- Covers the long starboard side deck of a boat against fenders, ropes and boots; can be renewed.
- The deck under it is ASA, 13 mm thick, and grows 3.5 mm a metre between fitting and full sun.
- Datum: mid-length, and the seam between hull and deck.
- Room: from the fore side panel, about 1,970 mm forward at 505 mm off centre, to a stop button 2,440 mm aft; between the seam and the bay rim 205 mm above it.
- The deck can be tapped for M6 but not reached from below.
- Foam bonding tape, 3 mm thick, is available; it may shear by three times its thickness.
- Salt spray, frost and sun.
- Ten a year.

Length is the difficulty. The panel runs about 3.7 m, and aluminium grows 2.6 mm a metre less than the deck. Screws all along would have to allow nearly 5 mm each way, while a 9 mm hole round an M6 screw allows 1.5 mm.

So only the fore end is screwed, with twelve screws within about 0.4 m. The whole panel stands 3 mm off the deck, which leaves room for the tape. From the screws to the aft tip is about 3.4 m, so the tip moves 3.4 x 2.6 = 9 mm. That uses all the shear the tape allows and should be tested hot and cold.

The skin is 5052-H32, 2.28 mm thick, pressed to the deck's curve, trimmed, pierced and painted. It covers a band from 10 to 190 mm above the seam, and its aft end is a rounded point.

The part in CadQuery (millimetres):

```python
"""Starboard aft panel.

Mid-length is y = 0 and the seam between hull and deck is z = 1095 (SHEER). The bow points to -y, starboard is -x.
"""

import math
from functools import cache
import cadquery as cq

SHEER = 1095
RIM = 1300
DECK_WALL = 13
LAP_DRAFT = 1.5
KNUCKLE = 20
SNUG = 0.05
DECK = ((SHEER, 1152, 1195, RIM), (
    ((0, -3034), (0, -3008), (0, -2861), (0, -2168)),
    ((106, -2900), (104, -2878), (88, -2661), (50, -2158)),
    ((256, -2670), (252, -2653), (201, -2405), (130, -2087)),
    ((446, -2282), (438, -2269), (317, -2053), (237, -1907)),
    ((622, -1883), (611, -1871), (436, -1668), (368, -1585)),
    ((740, -1234), (729, -1227), (548, -1116), (492, -1082)),
    ((783, -378), (771, -378), (598, -389), (558, -390)),
    ((798, 407), (784, 403), (599, 358), (546, 346)),
    ((801, 1214), (788, 1205), (600, 1076), (548, 1034)),
    ((789, 1962), (777, 1945), (599, 1699), (517, 1587)),
    ((768, 2627), (756, 2597), (586, 2166), (470, 1857)),
    ((716, 2981), (703, 2945), (545, 2492), (358, 1958)),
    ((384, 2989), (379, 2960), (327, 2663), (208, 2021)),
    ((0, 2996), (0, 2967), (0, 2804), (0, 2050))))
PANEL_T, PANEL_LOW, PANEL_HIGH = 2.28, SHEER + 10, RIM - 15
PANEL_IN = DECK_WALL + SNUG  # a panel's faces, measured from the moulding line
PANEL_OUT = PANEL_IN + PANEL_T
PANEL_HOLE = 9
TAPE_T = 3
AFT_PANEL = (((375, -1480), (393, -1617), (409, -1719), (432, -1815), (468, -1875), (505, -1885), (565, -1838), (634, -1746), (760, -1600)),
             ((760, -1600), (880, 0)), ((880, 0), (880, 1450)),
             ((880, 1450), (780, 1690), (680, 1790), (580, 1740), (480, 1560)), ((480, 1560), (375, -1480)))  # aft end
AFT_SCREWS = ((418, -1618), (430, -1700), (444, -1769), (463, -1829), (499, -1863), (546, -1828), (585, -1781))
AFT_SCREW_ROW = (-1715, -1445, 5, PANEL_LOW + 32)  # aft of these the tape alone holds the panel


def spread(first, last, count):
    return [first + (last - first) * k / (count - 1) for k in range(count)]


def blend(rows, u):
    """The point at u on the closed uniform cubic B-spline with these control rows."""
    k, t = math.floor(u), u % 1
    weights = ((1 - t) ** 3, 3 * t ** 3 - 6 * t * t + 4, -3 * t ** 3 + 3 * t * t + 3 * t + 1, t ** 3)
    return [sum(w * rows[(k - 1 + i) % len(rows)][c] for i, w in enumerate(weights)) / 6 for c in range(len(rows[0]))]


def both_sides(half):
    """A port half from centreline to centreline, continued round the starboard side."""
    return [*half, *((-x, y) for x, y in half[-2:0:-1])]


@cache
def control_rings(shell):
    return [both_sides([row[k] for row in shell[1]]) for k in range(4)]


def moulding(shell, u, v):
    """The moulding line: u runs round the boat (0 bow, 13 stern), v from the sheer (0) to the rim or keel (1), and straight on beyond.

    About v = 0 it turns through the knuckle into the lap, which is upright but for its draft.
    """
    rise = 3 * (shell[0][1] - shell[0][0])
    knuckle = KNUCKLE / abs(rise)
    turn = v / knuckle
    along = max(v, 0) if abs(turn) > 1 else knuckle * (3 + 8 * turn + 6 * turn ** 2 - turn ** 4) / 16
    t, lap = min(along, 1), (v - along) * rise
    weights = ((1 - t) ** 3, 3 * t * (1 - t) ** 2, 3 * t * t * (1 - t), t ** 3)
    slopes = (-3 * (1 - t) ** 2, 3 * (1 - t) * (1 - 3 * t), 3 * t * (2 - 3 * t), 3 * t * t)
    points = [(*blend(ring, u), z) for ring, z in zip(control_rings(shell), shell[0])]
    x, y, z = (sum((w + s * (along - t)) * p[c] for w, s, p in zip(weights, slopes, points)) for c in range(3))
    if not lap:
        return [x, y, z]
    (x0, y0), (x1, y1) = (blend(control_rings(shell)[0], u + step) for step in (-1e-3, 1e-3))
    out = abs(lap) * math.tan(math.radians(LAP_DRAFT)) / math.hypot(x1 - x0, y1 - y0)
    return [x + out * (y1 - y0), y - out * (x1 - x0), z + lap]


def skin_point(shell, u, v, off):
    """The point that lies off outside the moulding line, and the outward normal there."""
    p, step = moulding(shell, u, v), 1e-5
    a, b = ([(q - r) / step for q, r in zip(moulding(shell, u + du, v + dv), p)] for du, dv in ((step, 0), (0, step)))
    n = [a[i - 2] * b[i - 1] - a[i - 1] * b[i - 2] for i in range(3)]
    n = [c / math.copysign(math.hypot(*n), b[2]) for c in n]
    return [q + off * c for q, c in zip(p, n)], n


def level(shell, u, off, z):
    """The v at which that skin reaches the height z."""
    v = (z - shell[0][0]) / (shell[0][3] - shell[0][0])
    for _ in range(12):
        here, there = (skin_point(shell, u, w, off)[0][2] for w in (v, v + 1e-3))
        if abs(z - here) < 1e-4:
            break
        v += (z - here) * 1e-3 / (there - here)
    return v


def skin_at(shell, off, x=None, y=None, z=None, head=0):
    """The point of a skin that has two given coordinates (to port, if x is sought), and the normal there.

    Where the skin is hollow, the middle of a flat head of that diameter stands a little off it.
    """
    (i, a), (j, b) = [(k, abs(c) if k == 0 else c) for k, c in enumerate((x, y, z)) if c is not None]
    u, v = min(coarse_grid(shell), key=lambda g: math.hypot(g[2][i] - a, g[2][j] - b))[:2]
    for _ in range(30):
        p, n = skin_point(shell, u, v, off)
        if math.hypot(p[i] - a, p[j] - b) < 1e-3:
            break
        pu, pv = skin_point(shell, u + 1e-3, v, off)[0], skin_point(shell, u, v + 1e-3, off)[0]
        m = [(q[k] - p[k]) * 1e3 for k in (i, j) for q in (pu, pv)]
        det = m[0] * m[3] - m[1] * m[2]
        u += max(-0.3, min(0.3, ((a - p[i]) * m[3] - (b - p[j]) * m[1]) / det))
        v += max(-0.1, min(0.1, ((b - p[j]) * m[0] - (a - p[i]) * m[2]) / det))
    near = [cq.Vector(*skin_point(shell, u, v + step, off)[0]) - cq.Vector(*p) for step in (-0.02, 0.02)]
    normal = cq.Vector(*n)
    p = cq.Vector(*p) + normal * max(0, *(q.dot(normal) * (head / 2 / q.Length) ** 2 for q in near))
    side = -1 if x is not None and x < 0 else 1
    return cq.Vector(side * p.x, p.y, p.z), cq.Vector(side * n[0], n[1], n[2])


@cache
def coarse_grid(shell):
    return [(u, v, moulding(shell, u, v)) for u in spread(0.05, 12.95, 53) for v in spread(0.02, 0.98, 13)]


def strakes(points):
    """The same fair closed curve in several lengths, one for each patch of a shell."""
    points = [cq.Vector(*p) for p in points]
    count = len(points)
    cuts = [*range(0, count, PATCH), count]

    def slope(k):
        return (points[k % count - 2] - points[(k + 2) % count] + (points[(k + 1) % count] - points[k % count - 1]) * 8) * (1 / 12)

    return cq.Wire.assembleEdges([
        cq.Edge.makeSpline(
            [points[k % count] for k in range(a, b + 1)],
            tangents=[slope(a), slope(b)],
            parameters=[float(k) for k in range(b - a + 1)],
            scale=False,
        )
        for a, b in zip(cuts, cuts[1:])
    ])


ROUND_BOAT, PATCH = spread(13, 39, 131)[:-1], 10


def skin(shell, off, z0, z1, rings=29):
    """The solid inside the skin that lies off outside the moulding line, from height z0 to z1; its rings lie closest at the knuckle."""
    spans = [(u, level(shell, u, off, z0), level(shell, u, off, z1)) for u in ROUND_BOAT]
    loops = [[skin_point(shell, u, a + (b - a) * t * (0.25 + 0.75 * t), off)[0] for u, a, b in spans] for t in spread(0, 1, rings)]
    for k, z in ((0, z0), (-1, z1)):
        loops[k] = [(x, y, z) for x, y, _ in loops[k]]
    return cq.Solid.makeLoft([strakes(points) for points in loops])


def fair_outline(runs, z):
    """A closed outline at height z whose edge is these runs of points, each a line or one fair curve."""
    outline = cq.Workplane("XY", origin=(0, 0, z)).moveTo(*runs[0][0])
    for run in runs:
        if len(run) > 2:
            outline = outline.spline(run[1:], includeCurrent=True)
        else:
            outline = outline.lineTo(*run[1])
    return outline.close()


def panel_screws():
    """Where the panel's screws bear on it, with the normal there; to port."""
    off = PANEL_OUT + TAPE_T
    first, last, count, z = AFT_SCREW_ROW
    return ([skin_at(DECK, off, x=x, y=y, head=14) for x, y in AFT_SCREWS]
            + [skin_at(DECK, off, y=y, z=z, head=14) for y in spread(first, last, count)])


def make_port_aft_panel():
    """A panel that lies on the deck, trimmed to an outline in plan and between two heights."""
    panel = (
        fair_outline(AFT_PANEL, PANEL_LOW)
        .extrude(PANEL_HIGH - PANEL_LOW)
        .intersect(cq.Workplane(obj=skin(DECK, PANEL_OUT + TAPE_T, SHEER - 8, RIM + 2)))
        .cut(cq.Workplane(obj=skin(DECK, PANEL_IN + TAPE_T, SHEER - 9, RIM + 3)))
    )
    for p, n in panel_screws():
        panel = panel.cut(cq.Workplane(obj=cq.Solid.makeCylinder(PANEL_HOLE / 2, 9 + 3, p + n * 3, n * -1)))
    return panel


result = make_port_aft_panel().mirror("YZ")
```
